Eight of these hold the two end fittings of a fuel cock to its body, 12,000 a year in all. Measured from the underside of the head, each passes a 7 mm thick aluminium lug with an 8.4 mm hole, then an aluminium flange 6.5 mm thick, tapped M8 x 1 right through, with open space behind. A 4.7 mm mounting bolt must also run through the full length of the screw, after it has been tightened. The head has room for 12 mm across. Proof pressure and the seats' springs pull each screw with 1.15 kN. It sits outdoors on an aircraft, in damp and spilt fuel.

A bolt running through the fastener makes it a sleeve with a thread. The 5 mm bore clears the bolt and leaves 0.9 mm of wall under the M8 x 1 thread. That is 16.4 mm² of metal, so 1.15 kN gives 70 MPa. Stainless 304 yields at about 205 MPa and stands the weather.

At 12,000 a year it pays to head the blank, slot it and roll the thread while it is solid, and drill it last. Drilled first, the thin wall would give way under the rolls.

The screw is 18 mm long, so 4.5 mm stands out behind the flange and the whole 6.5 mm is held by full thread. The head is 11.5 mm across and 2.5 mm high, with a plain slot 1.6 mm wide on either side of the bore.

The part in FreeCAD (millimetres):

```python
"""Hollow screw."""

import FreeCAD as App
import Part
from FreeCAD import Vector

EDGE, END_CHAMFER = 0.4, 0.7
SCREW_D = 8
SCREW_L = 18
HEAD_D, HEAD_H, SCREW_BORE = 11.5, 2.5, 5  # the bore passes a 2 BA mounting bolt
SLOT_W, SLOT_DEPTH = 1.6, 1.2
SCREW_OUTSIDE = [(HEAD_D / 2 - EDGE, HEAD_H), (HEAD_D / 2, HEAD_H - EDGE), (HEAD_D / 2, 0), (SCREW_D / 2, 0),
                 (SCREW_D / 2, END_CHAMFER - SCREW_L), (SCREW_D / 2 - END_CHAMFER, -SCREW_L)]

profile = [(SCREW_BORE / 2, -SCREW_L), *SCREW_OUTSIDE[::-1], (SCREW_BORE / 2, HEAD_H)]
outline = Part.makePolygon([Vector(x, 0, z) for x, z in profile + profile[:1]])
screw = Part.Face(outline).revolve(Vector(0, 0, 0), Vector(0, 0, 1), 360)
slot = Part.makeBox(2 * HEAD_D, SLOT_W, 2 * SLOT_DEPTH, Vector(-HEAD_D, -SLOT_W / 2, HEAD_H - SLOT_DEPTH))

result = screw.cut(slot)
Part.show(result)
```
